This piece of a diffusion pump's jet stack does two jobs: it forms the middle nozzle and carries vapour up to the top one.

Datum is the top of the tube below. That tube has a neck 22.9 mm thick and 10 mm long with vapour holes in it, then is 27 mm thick for 2 mm before it widens. Above, a cap seats at +46 mm. It has a register 13 mm wide and 3 mm deep, then an 18.4 mm chamber down to 12 mm below its seat. A 4 mm rod runs through the middle.

Throats: about 80 mm² at the lower nozzle, 40 mm² at the cap. The pump's wall is 50 mm wide at the lower nozzle and 52 mm at the cap. The gas ring inside it is 3.25 mm at the stage below and 13.5 mm at the cap; yours belongs in between. Nothing may stand in the way of the cap's jet. Vapour is at 250 °C.

I start from the two throats. Round the 27 mm tube, a skirt bored to 28.8 mm leaves 0.9 mm, or 79 mm². At the top, a 17 mm tube inside the cap's 18.4 mm chamber leaves 0.7 mm, or 39 mm².

The skirt is 36 mm outside, for a gas ring of 7 mm. Its last 4 mm flare outward at 33° so that the vapour expands towards the wall. Between skirt and upper tube the outside is a 14° cone, which leads the cap's jet out past this skirt.

The bore is 10 mm and passes 66 mm² beside the rod. Four 5 mm holes in the neck give 79 mm², twice the throat they feed. The neck is 12.9 mm thick to enter the cap's register.

All of it is turned in 6061 and then cross-drilled, so throats and registers share one axis.

The part in FreeCAD (millimetres):

```python
"""Upper jet."""

import FreeCAD as App
import Part
from FreeCAD import Vector

EDGE = 0.5  # chamfer of turned rims
SLIP = 0.1  # play of turned spigots


class Stage:
    def __init__(self, d, neck, bore, top, ports, throat, skirt):
        self.d = d
        self.neck = neck
        self.bore = bore
        self.top = top
        self.ports = ports
        self.throat = throat
        self.skirt = skirt


MIDDLE = Stage(d=27, neck=23, bore=19, top=246, ports=9, throat=0.9, skirt=36)
UPPER = Stage(d=17, neck=13, bore=10, top=292, ports=4, throat=0.7, skirt=25)
NECK_H, REGISTER, VAPOUR_PORT, PORT_DROP = 10, 3, 5, 6.5
SKIRT_H = 16
FLARE_H = 4
LIP = 1


def section(points):
    """Half section through (radius, z) points, to be revolved."""
    corners = [Vector(x, 0, z) for x, z in points]
    return Part.Face(Part.makePolygon(corners + corners[:1]))


def skirt_inside(stage):
    """From the lip up to the seat on that stage's tube (z = 0): flare, throat, ring chamber, register."""
    throat, register = stage.d / 2 + stage.throat, stage.neck / 2
    return [(stage.skirt / 2 - LIP, -SKIRT_H), (throat, FLARE_H - SKIRT_H), (throat, -REGISTER),
            (register, -REGISTER), (register, 0)]


def cone(stage, below):
    """From the throat down to the next lip: the nozzle's inner wall, which leads its vapour out past the skirt below."""
    return [(stage.d / 2, stage.top - below.top + FLARE_H - SKIRT_H), (below.skirt / 2, -REGISTER), (below.skirt / 2, -SKIRT_H)]


def neck(stage, top):
    r = (stage.neck - SLIP) / 2
    return [(r - EDGE, top), (r, top - EDGE), (r, top - NECK_H), (stage.d / 2, top - NECK_H)]


def vapour_ports(stage, top):
    start = stage.bore / 2 - 1
    port = Part.makeCylinder(VAPOUR_PORT / 2, stage.d / 2 - start,
                             Vector(start, 0, top - PORT_DROP), Vector(1, 0, 0))
    return [port.rotated(Vector(0, 0, 0), Vector(0, 0, 1), 360 * i / stage.ports) for i in range(stage.ports)]


stage = UPPER
below = MIDDLE

top, r = stage.top - below.top, stage.bore / 2
profile = section([*skirt_inside(below), (r, 0), (r, top), *neck(stage, top), *cone(stage, below)])
body = profile.revolve(Vector(0, 0, 0), Vector(0, 0, 1), 360)

result = body.cut(vapour_ports(stage, top))
Part.show(result)
```
